Inside a plush toy's back, a pocket holds a removable electronics pod, 76 mm wide, 58 mm high and 35.5 mm deep. Take the middle of the pod's front face as datum. A plug and a loop of cable need 12 mm above the pod; the cable enters from the front, 33.5 mm above the datum, where a 32 x 19 mm flange is sewn on, and its plug measures 16.4 x 6 mm edge-on. The speaker plays forward through the pocket into a foam duct, 30 mm inside and 46 mm outside, glued on at the datum. The mouth is sewn to the curved back, which lies 50 mm behind the datum plane at the middle of the top and about 36 mm at the lower corners. The fur's edge is turned in 6 mm round the opening, along the outside of the pocket's walls, and they are sewn to it there. A safety cord may pull the top with 90 N. Yearly need: 30,000.

Sound has to pass the front, so the cloth is an open polyester tricot, 0.5 mm thick, with no hole at the speaker that could let stuffing through.

One flat cross makes the whole pocket. Its floor folds into four walls, 78 x 72 mm inside: 1 mm of room on each side of the pod, and 14 mm above it for plug and cable. Only the two side walls carry laps, four in all and 4 mm wide, so there are four short corner seams. The walls' free edges are arcs that follow the toy's back.

The slit for the cable is 18 x 7 mm. The plug passes it edge-on, and the 32 x 19 mm flange then covers it with cloth to sew to all round. A laser cuts outline and slit in one pass and seals the polyester's edge.

The model, in build123d:

```python
"""Pocket. One flat cross of tricot, folded up and sewn at the four laps of its side walls.

The origin is the middle of the floor's inner face, 7.2 mm above the middle of the pod's front face; y points up, and z to the toy's back."""

import math
from collections import namedtuple
from functools import cache
from build123d import *

Form = namedtuple("Form", "rows start depth")  # a stuffed form: (half width, height) rows, their first direction, depth over width
CLOTH_T = 0.45
BASE_T = 1.0
SMALL_SEAM = 4
TRUNK = Form(((52, BASE_T), (63, 10), (75, 25), (86.5, 50), (91.5, 80), (91, 116), (85.5, 150), (75, 170), (63.2, 184), (47, 197), (26, 206), (0.3, 209)), (1, 0.65), 0.77)
PLAY = 0.2
POD_Y, POD_Z = 42, 70
POD = (76, 58, 9)
POD_FRONT = 22
POCKET, POCKET_T = (78, 72, 1), 0.5  # inside, with the radius of its folds
POCKET_Y = POD_Y - POD_FRONT
POCKET_Z, LAP_GAP = POD_Z - POD[1] / 2 + POCKET[1] / 2 + PLAY, 0.1
POCKET_WALLS = [*((turn, POCKET[0] / 2, POCKET[1] / 2 - POCKET[2] - POCKET_T - LAP_GAP) for turn in (90, 270)),  # turn, place and half length
                *((turn, POCKET[1] / 2, POCKET[0] / 2 - POCKET[2]) for turn in (0, 180))]
LEAD_Y = 33.5
ANCHOR_SLIT = (18, 7, 2)
BACKWARD = Plane((0, 0, 0), x_dir=(-1, 0, 0), z_dir=(0, 1, 0))
AT_POCKET = BACKWARD.offset(POCKET_Y).location * Pos(0, POCKET_Z)
X, Y, Z = Vector(1, 0, 0), Vector(0, 1, 0), Vector(0, 0, 1)


@cache
def meridian(form, out=0):
    """The side line of a stuffed form, out from its cloth's outer face."""
    line = Edge.make_spline([Vector(r, 0, z) for r, z in form.rows], tangents=[Vector(form.start[0], 0, form.start[1]).normalized(), Vector(-1, 0, 0)], scale=False)
    points = [line @ (k / 24) + Vector(0, 1, 0).cross(line % (k / 24)) * out for k in range(25)]
    points[0] += (line % 0) * ((form.rows[0][1] - points[0].Z) / (line % 0).Z)  # the hem is cut level
    return Edge.make_spline(points, tangents=[line % 0, line % 1], scale=False)


@cache
def side_table(form, out):
    line = meridian(form, out)
    count = round(line.length * 4)
    return [(p.X, p.Z) for p in line.positions([k / count for k in range(count + 1)])]


def back_at(x, z):
    """How far behind the side seam the trunk's cloth lies there, and as far in front."""
    return TRUNK.depth * math.sqrt(min(side_table(TRUNK, 0), key=lambda row: abs(row[1] - z))[0] ** 2 - x ** 2)


def pocket_floor():
    """The pod plug passes its slit sideways; the cable's anchor then covers it."""
    with BuildSketch() as floor:
        Rectangle(POCKET[0] - 2 * POCKET[2], POCKET[1] - 2 * POCKET[2])
        with Locations((0, POD_Z + LEAD_Y - POCKET_Z)):
            RectangleRounded(*ANCHOR_SLIT, mode=Mode.SUBTRACT)
    return floor.face()


def pocket_wall(turn, out, half):
    """A wall from its fold to the curved edge that is sewn to the fur."""
    mouth = []
    for along in (half * k / 2 for k in range(-2, 3)):
        x, _, z = (AT_POCKET * Rot(0, 0, turn) * Pos(along, out)).position
        mouth.append((along, back_at(x, z) - CLOTH_T - POCKET_Y - POCKET[2]))
    with BuildSketch() as wall:
        with BuildLine():
            Polyline(mouth[0], (-half, 0), (half, 0), mouth[-1])
            ThreePointArc(*mouth[:3])
            ThreePointArc(*mouth[2:])
        make_face()
    return wall.face()


fold, walls = POCKET[2], []
for turn, out, half in POCKET_WALLS:
    with BuildPart() as wall:
        extrude(pocket_wall(turn, out, half), amount=-POCKET_T)
        root, ends = wall.faces().sort_by(Axis.Y)[0], wall.faces().filter_by(Axis.X).sort_by(Axis.X)
        revolve(root, Axis((0, 0, fold), -X), 90)
        for end, way in zip(ends, (-1, 1) if turn % 180 else ()):
            bend = revolve(end, Axis((way * half, 0, fold), -way * Y), 90)
            extrude(bend.faces().sort_by(Axis.Z)[-1], amount=SMALL_SEAM, dir=Z)
    walls.append(Rot(0, 0, turn) * Pos(0, out, fold) * Rot(90, 0, 0) * wall.part)
with BuildPart() as pocket:
    extrude(pocket_floor(), amount=-POCKET_T)
    add(walls)

result = pocket.part
```
